Please insulate the floor of a sample room that is kept at 4 °C in a laboratory at 25 °C. x runs from the mid-plane, y from the rear of the case, z up from the bench.

- The steel floor lies at z 13.5. It bends up from y 503.7, and its front corners are round, R22.5 about (±126, 484).
- Wall flanges stand on it outside x ±127.5, as far as y 483.6. The rear plate's flange ends at y 21. All floor screws lie under these flanges.
- The front insulation stands on your part from y 495.3, within x ±132.3. Beyond the walls' ends, side insulation stands on it too, from x ±132.3 to ±142.3.
- A drip tray 13.5 high rests on it at y 473, and on a support strip at y 35 to 55. Cross bars pass above at z 34.

The tray and its water weigh under 10 N. Expect condensation. We need 250 a year.

The tray is 13.5 high and must pass under bars that are 20.5 above the floor, so at most 7 is left for insulation. I take 6, which leaves 1 of clearance.

Closed-cell foam insulates, does not soak up condensate and carries a few newtons easily. It is cut from sheet on a steel-rule die, so the outline may be any shape at no extra cost.

The body is 253 wide, 1 clear of the flange on each side, and starts at y 22. Where the walls have ended, from y 484.6, it widens to 284.5 and fills the corners that would otherwise stay bare metal. Straight cuts keep it inside the floor's round corners. It ends at y 503.7, where the bend begins, so the front insulation has foam under most of its thickness. No screw lies under it, so it needs no holes.

The model, in CadQuery:

```python
"""Floor pad."""

import cadquery as cq

HALF = 150
T_COVER, T_FRAME, BEND_R = 1.21, 1.52, 1.6  # gauges
FRAME_BEND = BEND_R + T_FRAME
SKIRT_FRONT = 508
SIDE_GAP = 5
FOOT_H = 12
FLOOR = FOOT_H + T_FRAME
INSIDE = HALF - T_COVER
WALL_OUT = INSIDE - SIDE_GAP
WALL_IN = WALL_OUT - T_FRAME
FLANGE_X = 127.5
PAD, FLOOR_PAD, BASE_FRONT = 10, 6, SKIRT_FRONT - T_COVER
FRONT_PAD_Y = BASE_FRONT - T_FRAME - PAD
ROD_L = 2 * WALL_IN
Y_START = 180
BAR_T = 19.05
BAR_Y = (Y_START - BAR_T / 2, Y_START + ROD_L + BAR_T / 2)

ear = BAR_Y[1] + BAR_T / 2 + 1
half = [
    (FLANGE_X - 1, 22),
    (FLANGE_X - 1, ear),
    (WALL_IN, ear),
    (WALL_IN, FRONT_PAD_Y),
    (WALL_IN - PAD, BASE_FRONT - FRAME_BEND),
]
pad = (
    cq.Workplane("XY")
    .workplane(offset=FLOOR)
    .polyline(half + [(-x, y) for x, y in half[::-1]])
    .close()
    .extrude(FLOOR_PAD)
)

result = pad
```
